This bracket carries the drive lever of a walk-behind tracked sprayer, together with the parts that work with it. From the lever's pivot, a 10 mm shoulder screw with M8 thread, the places are: an actuator's eye on an M5 thread 155 mm behind and 70 mm above; its M6 clip 70 mm behind and 35 mm above; a brake rocker's M8 pivot 52 mm ahead and 82 mm below; a brake cable's stop, 30 mm high, with its back 100 mm ahead and its centre 17 mm above; and a 30 mm square steel beam, centred 185 mm behind, whose top is 20 mm below. The clutch wire pulls the lever with 510 N, 46 mm below its pivot, against its sheath on the rocker, the brake wire pulls 185 N, and a hand may push the grip sideways with 100 N, 240 mm above the pivot. We need 300 a year, for use in a damp box.

Lever, rocker, cable stop and actuator all push against each other. If one plate holds them all, those forces close inside it: 845 N forward on the lever's pivot meets 335 N at the actuator, 325 N at the rocker and 185 N at the stop. The beam then feels only the operator's hand. So the bracket is a single flat profile of S235, laser-cut, tapped and welded upright on the beam.

Sideways force sets the thickness. The foot's straight edge on the beam is 27 mm long, and 100 N at 260 mm above it gives 26 N m. At 10 mm that is 26,000 / (27 × 10² / 6) = 58 MPa, or about 73 MPa with the twist from a lever 185 mm ahead; at 6 mm it would be about 197 MPa, too near the yield of 235. Ten millimetres also gives the M8 shoulder screws enough thread.

The nose reaches down to the rocker and ends in an upright 30 mm edge, to which the cable stop is welded. Four 24 mm holes lighten the plate, and a 44 mm hole opens the nose.

The model, in build123d:

```python
"""Clutch bracket. Its nose carries the brake rocker and the brake cable's stop."""

from build123d import *

BAR = (30, 30, 2, 3)
LEVER_X = -765
LEVER_Z = 620
ARM_SIDE = 20
ARM_PUSH = 70
ARM_PULL = -46
ROCKER_SEAT = 36
ROCKER_PIVOT, BRAKE_STOP = (-52, ARM_PULL - ROCKER_SEAT), (-100, 17)  # from the clutch lever's pivot
STAND_X = -580
STAND_Z = 600
BRACKET_T = 10
ACTUATOR_SHUT = 135
ROD_END_R = 10
CLIP_AT = 85
CLIP_DROP = 35
ACTUATOR_X = LEVER_X + ARM_SIDE / 2 + ROD_END_R + ACTUATOR_SHUT
Z = Vector(0, 0, 1)


def plate(outline, t, holes=(), r=0):
    """A flat piece from its corners, rounded by r; holes are (x, y, diameter)."""
    with BuildPart() as part:
        with BuildSketch() as sketch:
            if isinstance(outline, list):
                Polygon(*outline, align=None)
            else:
                add(outline)
            if r:
                fillet(sketch.vertices(), r)
            for x, y, d in holes:
                with Locations((x, y)):
                    Circle(d / 2, mode=Mode.SUBTRACT)
        extrude(amount=t, dir=Z)
    return part.part


BRACKET_BACK, STOP_HALF = STAND_X + BAR[0] / 2 - LEVER_X, 15
BRACKET_FOOT = [(-18, STAND_Z - LEVER_Z), (BRACKET_BACK, STAND_Z - LEVER_Z), (BRACKET_BACK, 28)]
BRACKET_HOLES = [(x, 2, 24) for x in range(40, 150, 36)]  # they lighten it


def actuator_bracket(nose, holes=()):
    """Carries a lever and, behind it, the eye and the clip of its actuator."""
    eye, back = ACTUATOR_X - LEVER_X, ARM_PUSH - 25
    ear = [(eye + 13, ARM_PUSH + 11), (eye - 11, ARM_PUSH + 11), (eye - 11, back), (30, back)]
    return plate(nose + BRACKET_FOOT + ear, BRACKET_T, [(0, 0, 8), (eye, ARM_PUSH, 5), (eye - CLIP_AT, ARM_PUSH - CLIP_DROP, 6), *BRACKET_HOLES, *holes], 3)


(x, z), (front, high) = ROCKER_PIVOT, BRAKE_STOP
nose = [(front, high + STOP_HALF), (front, high - STOP_HALF), (x - 13, z - 13), (x + 13, z - 13)]

result = actuator_bracket(nose, [(x, z, 8), (x - 2, 0, 44)])
```
